A steel pin of 59.94 mm slides up and down through an arm and keeps a cart's bogie from twisting about its lift cylinder. We want the bearing between pin and arm, 80 a year.

The arm is 30 mm thick with a 70 mm bore, chamfered at the top, where the bearing goes in. Grease arrives through a drilling at the middle of the arm's thickness. There is 40 mm of free height above the arm, and the pin always reaches at least 20 mm below it.

Pin and cylinder stand 315 mm apart and are never quite parallel; the bearing must not jam because of it. Steering pushes the pin sideways with up to 14.3 kN. The stroke is 150 mm at 5 mm/s, a few times an hour, in a dusty hall.

Slow strokes under side load, with grease at hand, suit a plain bush in phosphor bronze. It is 40 mm long below a flange of 80 x 4 mm, which sets its depth in the arm. About 39 mm of bore bears on the pin, so 14.3 kN gives 14,300 / (60 x 39) = 6 MPa, a light load for bronze.

The outside is 70.09 mm, a press fit. The bore is 60.4 mm, 0.46 larger than the pin before pressing. That play lets pin and cylinder stand slightly out of true without jamming, and costs only about ±0.04° of steering.

A groove round the outside lies 15 mm below the flange, level with the grease drilling. Cross holes of 2.5 mm lead to a second groove in the bore. The bush is turned, bored and grooved in one chucking, then parted off and drilled.

The model, in build123d:

```python
"""Guide bush, drawn upside down: the flange's seat on top of the arm is Z = 0, and +Z points down through the arm."""

from build123d import *

ARM_T = 30
TRUNNION_D = 60
BUSH_D, BUSH_L, BUSH_FLANGE_D, BUSH_FLANGE_T = 70, 40, 80, 4
GREASE_W = 3
GREASE_DEPTH = 1
GREASE_HOLE = 2.5


def stepped(start, *steps):
    """Half the section of a stepped round about Z: from start, each (diameter, up to)."""
    points, z = [(0, start)], start
    for diameter, to in steps:
        points += [(diameter / 2, z), (diameter / 2, to)]
        z = to
    return half_section(*points, (0, z))


def half_section(*points):
    with BuildSketch(Plane.XZ) as sketch:
        Polygon(*points, align=None)
    return sketch.sketch


def rims(part, *circles):
    """The round edges about Z at each (diameter, z)."""
    rounds = part.edges().filter_by(GeomType.CIRCLE)
    return [e for e in rounds for d, z in circles if abs(2 * e.radius - d) < 0.001 and (e.arc_center - Vector(0, 0, z)).length < 0.001]


GUIDE_BUSH = (BUSH_D + 0.09, TRUNNION_D + 0.4, ARM_T / 2)  # pressed in; its play lets pin and rod stand a little out of true


def flanged_bush(flange, outside, bore, grease):
    with BuildPart() as bush:
        revolve(stepped(-BUSH_FLANGE_T, (flange, 0), (outside, grease - GREASE_W / 2), (outside - 2 * GREASE_DEPTH, grease + GREASE_W / 2), (outside, BUSH_L)), Axis.Z)
        Hole(bore / 2)
        chamfer(rims(bush, (outside, BUSH_L), (bore, BUSH_L), (bore, -BUSH_FLANGE_T)), 1)
        with Locations((0, 0, grease)):
            Cylinder(bore / 2 + GREASE_DEPTH, GREASE_W, mode=Mode.SUBTRACT)
            Cylinder(GREASE_HOLE / 2, outside, rotation=(0, 90, 0), mode=Mode.SUBTRACT)
    return bush.part


result = flanged_bush(BUSH_FLANGE_D, *GUIDE_BUSH)
```
